- Body of a robot joint. Datum: the crossing of joint axis z (toward the cap) and port axis x.
- Output bearing: 112 x 22.5 mm, inner face at z −51.5.
- Gear ring: 110 mm, z −27.7 to −13.7. Motor carrier: 112 mm, from z −13.7 on.
- Twelve M5 screws on a 100 mm circle pull bearing and carrier together. A 5 mm dowel at 165° aligns them; two M5 at 75 and 255° hold the bearing meanwhile.
- A greased cup, 81 mm across, flexes between bearing and gear; an 86 x 1.5 mm O-ring seals each end.
- Port at x = 87: clamped rim, 124 mm, 30° flanks, gaps for 20 face teeth, the one toward the cap 3 mm wider, 106 mm bore. A 7.2 mm bundle of wires leaves through it.
- Cap: seam at z 64, rising 10° toward the port; M4 on 137 mm at ±33 and ±96°.
- Heat plate: z 55.2, M4 at radius 62.5 mm, 62, 120, 240 and 298°; 6 W.
- A 139 to 148 mm ring rubs at z −80.
- Stops: 800 N m. IP54.
- 3,000 yearly.

Two crossing tubes with rooms behind their openings call for a casting. At 3,000 a year I choose a gravity die with a sand core, in A356, then machine the seats.

The barrel is 149 mm across with a 5 mm wall at mouth and cap. The port is 148 mm, and a 4 mm fillet blends the two.

A web 23.8 mm thick stands between bearing and gear ring. Bearing enters from one side, gear and motor from the other, and the twelve screws clamp all of them to it. At 12 kN each, with friction 0.12, they hold 12 × 12 × 0.12 × 50 = 864 N m, above the 800 N m stop; the dowel helps. The web's 83 mm bore clears the cup, and a recess in each face takes an O-ring.

On the port's side a sleeve with a 5 mm wall guides the motor carrier, while the core leaves room outside it for wires to the port; on the far side the metal is solid out to the barrel, 18.5 mm thick. This room ends at z −52, 1 mm above the lowest point of the port's bore, with solid metal below. If it followed the port's wall all the way round, the core would reach below the bore in a fin only 2.2 mm thick and 15.5 mm deep, which would break off, and which would thin the mouth's wall to 3.3 mm. Four bosses on the barrel's wall are spot-faced for the heat plate, so its heat has a metal path out.

The model, in CadQuery:

```python
"""Large housing."""

import math

import cadquery as cq

PITCH = {4: 0.7, 5: 0.8}
CLEAR = {5: 5.5}
HEAD = {5: 8.5}
SEAM_SLANT = 10
TOP_SLANT = 6
BAND = 1.3
GLIDE = 2
GEAR_SCREWS = 12
GEAR_DOWEL_ANGLE = 165
KEEPER_ANGLE = 75
O_RING_SQUEEZE = 0.25
BRAKE_PLATE = 3
BRAKE_POST = 8
SEAT_R = 62.5
SEAT_BOSS = (11, 16, 1.5)  # width, height, and what the spot face takes off
SEAT_SPOT = 13.5
SEAT_SCREW = (4, 10)
FLANK = 30
RIM_LAND = 2.4
RIM_DEPTH = 3.5
RIM_WIDTH = 9
FACE_TEETH = 20
TOOTH_DEPTH = 1.5
ODD_TOOTH = 3


def sin(angle):
    return math.sin(math.radians(angle))


def cos(angle):
    return math.cos(math.radians(angle))


def tan(angle):
    return math.tan(math.radians(angle))


# The frame: z along the axis toward the cap, x out of the port.
r, out, port, top, neck, blend = 74.5, 89, 87, 88, 7, 4
cap_screw, cap_circle, cap_angles = 4, 137, (33, 96, -96, -33)
wall, clamp_screw, flange = 5, 5, 15
roller_d, roller_width = 112, 22.5
gear, spline_d, spline_width = 32, 110, 14
gear_circle, gear_screw, cup_drop = 100, (5, 60), 23.8
stack, overhang = 28, 6
support_d, floor, gear_dowel, keeper, o_ring = 112, 11.5, (5, 45), 25, (86, 1.5)
lift, seat_angles = 3, (62, 120, 240, 298)

port_r = r - 0.5
mouth_r = r - wall
mouth_z = neck + GLIDE - out
seam = round(r + 3 - r * tan(SEAM_SLANT))
roller_z = flange - out
cup_z = roller_z + roller_width
spline_z = cup_z + cup_drop
support_z = spline_z + spline_width
floor_z = support_z + floor
stack_z = floor_z + 1.2 + overhang
winding_top = stack_z + stack + overhang
shield_z = winding_top + 2.2
shield_top = shield_z + 3
plate_z = shield_top + BRAKE_POST + lift
web_r = gear * 1.27 + 0.9
gland_r = o_ring[0] / 2 + o_ring[1]
gland = o_ring[1] * (1 - O_RING_SQUEEZE)
clamp_screw_r = r - BAND - HEAD[clamp_screw] / 2 - 1.2
rim_r = round(clamp_screw_r - HEAD[clamp_screw] / 2 - 1.6)

# Radius and depth of the port's machined bore.
bore_r, depth = rim_r - RIM_WIDTH, neck + wall


def polar(r, angle):
    return r * cos(angle), r * sin(angle)


def thread_depth(d, engaged):
    return round(engaged + 1.5 * PITCH[d] + 0.1, 1)


def threaded_hole(place, d, depth, way=-1):
    """A thread and the tap drill's hole under it; way: the direction along z in which it is drilled."""
    drill_d = round(d - PITCH[d], 2)
    drill_depth = depth + round(1.5 * PITCH[d] + 0.1, 1)
    thread = cq.Workplane("XY", origin=place).circle(d / 2).extrude(way * depth)
    return thread.union(cq.Workplane("XY", origin=place).circle(drill_d / 2).extrude(way * drill_depth))


def cap_seat(angle):
    """Height of the seam under a cap screw."""
    return seam + cap_circle / 2 * cos(angle) * tan(SEAM_SLANT)


def cap_screw_z(angle):
    return top + cap_circle / 2 * cos(angle) * tan(TOP_SLANT) - cap_screw - 5


def cap_screw_length(angle):
    need = cap_screw_z(angle) - cap_seat(angle) + 1.5 * cap_screw
    return next(n for n in (12, 16, 20, 25, 30) if n >= need)


# The tee of barrel and port
seam_plane = cq.Plane((0, 0, seam), xDir=(cos(SEAM_SLANT), 0, sin(SEAM_SLANT)), normal=(-sin(SEAM_SLANT), 0, cos(SEAM_SLANT)))
port_tube = cq.Workplane(cq.Plane((0, 0, 0), xDir=(0, 0, -1), normal=(1, 0, 0))).cylinder(
    port, port_r, centered=(True, True, False)
)
housing = (
    cq.Workplane(cq.Plane((0, 0, mouth_z), xDir=(-1, 0, 0), normal=(0, 0, 1)))
    .cylinder(out + top + 20, r, centered=(True, True, False))
    .union(port_tube)
    .edges("%BSPLINE")
    .fillet(blend)
    .cut(cq.Workplane(seam_plane).box(400, 400, 150, centered=(True, True, False)))
)

# What the sand core leaves open round the motor and in the port
sleeve, barrel = support_d / 2 + wall, min(r + 1, port - depth - 2.2)
room = (
    cq.Workplane("YZ")
    .circle(port_r - wall - 0.5)
    .extrude(port - depth)
    # solid below the port's bore, where the core would be a thin fin
    .cut(cq.Workplane("XY", origin=(0, 0, 1 - bore_r)).rect(400, 400).extrude(-100))
    .union(cq.Workplane("YZ", origin=(port - depth, 0, 0)).circle(bore_r).extrude(depth))
    .cut(
        cq.Workplane("XZ")
        .polyline([(0, -out), (barrel, -out), (barrel, spline_z - 6), (sleeve, spline_z), (sleeve, floor_z), (0, floor_z)])
        .close()
        .revolve(360, (0, 0, 0), (0, 1, 0))
    )
    .union(
        cq.Workplane(cq.Plane((0, 0, floor_z), xDir=(-1, 0, 0), normal=(0, 0, 1)))
        .circle(mouth_r)
        .extrude(top + 10 - floor_z)
    )
)
boss = 4.5
for angle in cap_angles:
    foot = max(floor_z, cap_seat(angle) - 16) if abs(angle) < 90 else floor_z
    room = room.cut(
        cq.Workplane("XY", origin=(0, 0, foot))
        .transformed(rotate=(0, 0, angle))
        .center(cap_circle / 2 + 0.5, 0)
        .slot2D(1 + 2 * boss, 2 * boss)
        .extrude(top + 20)
    )
width, height, spot = SEAT_BOSS
for angle in seat_angles:
    room = room.cut(
        cq.Workplane("XY", origin=(0, 0, plate_z + spot))
        .transformed(rotate=(0, 0, angle))
        .center(SEAT_R + 5, 0)
        .slot2D(10 + width, width)
        .extrude(-height)
    )
housing = housing.cut(room)

# Mouth, output bearing seat, room for the cup with an O-ring's gland at each end,
# and the seats of circular spline and stator support
pilot = cup_z - 7
roller_r, spline_r, support_r = roller_d / 2 + 0.01, spline_d / 2 + 0.01, support_d / 2 + 0.01
housing_bore = [
    (0, mouth_z),
    (mouth_r, mouth_z),
    (mouth_r, pilot),
    (roller_r + 0.6, pilot),
    (roller_r, pilot + 0.6),
    (roller_r, cup_z),
    (gland_r, cup_z),
    (gland_r, cup_z + gland),
    (web_r, cup_z + gland),
    (web_r, spline_z - gland),
    (gland_r, spline_z - gland),
    (gland_r, spline_z),
    (spline_r, spline_z),
    (spline_r, support_z - 1.5),
    (spline_r + 0.5, support_z - 1),
    (support_r, support_z - 1),
    (support_r, floor_z - 0.5),
    (support_d / 2 + 0.5, floor_z),
    (0, floor_z),
]
housing = housing.cut(cq.Workplane("XZ").polyline(housing_bore).close().revolve(360, (0, 0, 0), (0, 1, 0)))

# Outside of the port's clamp flange, from its face to the end of its neck
root = rim_r - RIM_DEPTH
clamp_rim = [
    (port, rim_r),
    (port - RIM_LAND, rim_r),
    (port - RIM_LAND - RIM_DEPTH * tan(FLANK), root),
    (port - neck, root),
    (port - neck, r + 9),
    (port, r + 9),
]
housing = housing.cut(cq.Workplane("XZ").polyline(clamp_rim).close().revolve(360, (0, 0, 0), (1, 0, 0)))
bore_chamfer = [(port - 0.5, 0), (port - 0.5, bore_r), (port, bore_r + 0.5), (port, 0)]
housing = housing.cut(cq.Workplane("XZ").polyline(bore_chamfer).close().revolve(360, (0, 0, 0), (1, 0, 0)))

# Gear screws
web = cq.Workplane("XY", origin=(0, 0, cup_z))
housing = housing.cut(
    web.polarArray(gear_circle / 2, 0, 360, GEAR_SCREWS).circle(CLEAR[gear_screw[0]] / 2).extrude(cup_drop)
)

# Two screws that hold the output bearing to the web while gear and motor go in
gear_screw_seat = support_z + 1.5 * gear_screw[0] - gear_screw[1]
keeper_depth = thread_depth(gear_screw[0], gear_screw_seat + keeper - cup_z)
for angle in (KEEPER_ANGLE, KEEPER_ANGLE + 180):
    place = (*polar(gear_circle / 2, angle), cup_z)
    housing = housing.cut(threaded_hole(place, gear_screw[0], keeper_depth, way=1))

# One dowel, tight in the web, clocks output bearing, circular spline and stator support
housing = housing.cut(
    web.pushPoints([polar(gear_circle / 2, GEAR_DOWEL_ANGLE)]).circle(gear_dowel[0] / 2).extrude(cup_drop)
)

# Cap threads: all are tapped to one depth under their mouths on the slanted seam.
engaged = max(cap_seat(angle) + 0.5 - cap_screw_z(angle) + cap_screw_length(angle) for angle in cap_angles)
for angle in cap_angles:
    place = (*polar(cap_circle / 2, angle), cap_seat(angle) + 0.5)
    housing = housing.cut(threaded_hole(place, cap_screw, thread_depth(cap_screw, engaged)))

# Spot-faced bosses on the wall: the large brake plate is screwed onto them and gives the board's heat to the housing
seat_d, seat_length = SEAT_SCREW
for angle in seat_angles:
    place = (*polar(SEAT_R, angle), plate_z + spot)
    housing = housing.cut(threaded_hole(place, seat_d, thread_depth(seat_d, spot + seat_length - BRAKE_PLATE)))
    housing = housing.cut(cq.Workplane("XY", origin=place).circle(SEAT_SPOT / 2).extrude(-spot))

# Radial prisms with 30 degree flanks whose apex lies TOOTH_DEPTH under the port's face;
# the first is wider and sets the orientation.
port_face = cq.Location(cq.Plane((port, 0, 0), xDir=(0, 0, 1), normal=(1, 0, 0)))
tooth_top = 0.5
prisms = []
for k in range(FACE_TEETH):
    a = 0 if k else ODD_TOOTH / 2
    b = (tooth_top + TOOTH_DEPTH) / tan(FLANK) + a
    section = [(b, tooth_top), (-b, tooth_top), (-a, -TOOTH_DEPTH), *([(a, -TOOTH_DEPTH)] if a else [])]
    prism = (
        cq.Workplane("YZ", origin=(rim_r - RIM_WIDTH - 1, 0, 0))
        .polyline(section)
        .close()
        .extrude(RIM_WIDTH + 2)
        .rotate((0, 0, 0), (0, 0, 1), k * 360 / FACE_TEETH)
    )
    prisms.append(prism.val().moved(port_face))
housing = housing.cut(cq.Workplane(obj=cq.Compound.makeCompound(prisms)))

result = housing
```
